A rear arm of the drone ends in a rectangular aluminium mount, with one motor above and one below. This part holds one motor to the mount; 1,600 a year.

Datum: the point where motor axis and arm axis cross. The mount is 66 mm wide, 90 high and 76 long, centred there. Two 5.5 mm holes run through it from side to side, 37.5 mm above the arm axis and 21 mm either side of the motor axis. The motor's flat base must sit 58 mm above the arm axis. It has four M6 threads on a 60 mm circle, at 45 degrees to the arm, and a 29.9 mm spigot 3 mm deep.

The motor pulls with 331 N at full thrust and twists with up to 48 N m. Motor and part are joined on the bench, then fitted to the mount together. Expect rain and steady vibration.

Everything the mount and motor ask for repeats along the arm, so a constant section does the job: a channel that straddles the mount. It is extruded in 6061-T6 and sawn to the mount's 76 mm.

The cheeks are 3.5 mm thick and stand 0.1 mm off the mount's flanks. They reach down to 29 mm above the arm axis, 8.5 mm past the centres of the cross holes. Two ledges inside rest on the mount's top edges, so the seat doesn't depend on the bolts. An extrusion can't hold a gap of 0.1 mm, so the cheeks' inner faces and the ledges are extruded with stock and milled to size. The motor's twist, spread over the cheeks' length, is 48 / 0.076 = 630 N, which bolts and flanks take easily.

The web is 5 mm thick with its top at 58 mm. That leaves 8 mm over the mount, and the M6 heads, 6 mm high, hang in that space with 2 mm to spare. A 30 mm pilot hole centres the motor. It is milled in one set-up with the four 6.6 mm screw holes, so the motor stands true.

CAD program (CadQuery, mm):

```python
"""Short foot."""

import cadquery as cq

MOUNT_W = 66
MOUNT_H = 90
MOUNT_L = 76
MOUNT_BOLT_X = 21
MOUNT_BOLT_Z = 37.5
FOOT_W = 73.2
FOOT_LOW = 29
FOOT_WEB = 5
REAR_FOOT = 58
MOTOR_PCD = 60
PILOT_D = 30
SIDES = (-1, 1)


def mirrored(half):
    """A whole outline from its half at +x."""
    return [*half, *[(-x, y) for x, y in reversed(half)]]


def foot_section(top):
    """A channel that straddles the mount and stands on its shoulders, in y and z; it is milled to the mount's width."""
    inner = MOUNT_W / 2 + 0.1
    return mirrored([
        (FOOT_W / 2, top),
        (FOOT_W / 2, FOOT_LOW),
        (inner, FOOT_LOW),
        (inner, MOUNT_H / 2),
        (inner - 4.5, MOUNT_H / 2),
        (inner - 4.5, MOUNT_H / 2 + 2),
        (inner, MOUNT_H / 2 + 4.5),
        (inner, top - FOOT_WEB),
    ])


top = REAR_FOOT

foot = cq.Workplane("YZ").polyline(foot_section(top)).close().extrude(MOUNT_L / 2, both=True)

# Corners under and on top of the web
foot = foot.edges("|X").edges(">>Z[-2]").fillet(1.5)
foot = foot.edges("|X").edges(">Z").fillet(2)

# Motor pilot and screws
foot = (
    foot.copyWorkplane(cq.Workplane("XY", origin=(0, 0, top)))
    .hole(PILOT_D, FOOT_WEB)
    .copyWorkplane(cq.Workplane("XY", origin=(0, 0, top)))
    .polarArray(MOTOR_PCD / 2, 45, 360, 4)
    .hole(6.6, FOOT_WEB)
)

# Mount bolts, across both legs
foot = (
    foot.copyWorkplane(cq.Workplane("XZ", origin=(0, -FOOT_W / 2, 0)))
    .pushPoints([(s * MOUNT_BOLT_X, MOUNT_BOLT_Z) for s in SIDES])
    .hole(5.5, FOOT_W)
)

result = foot
```
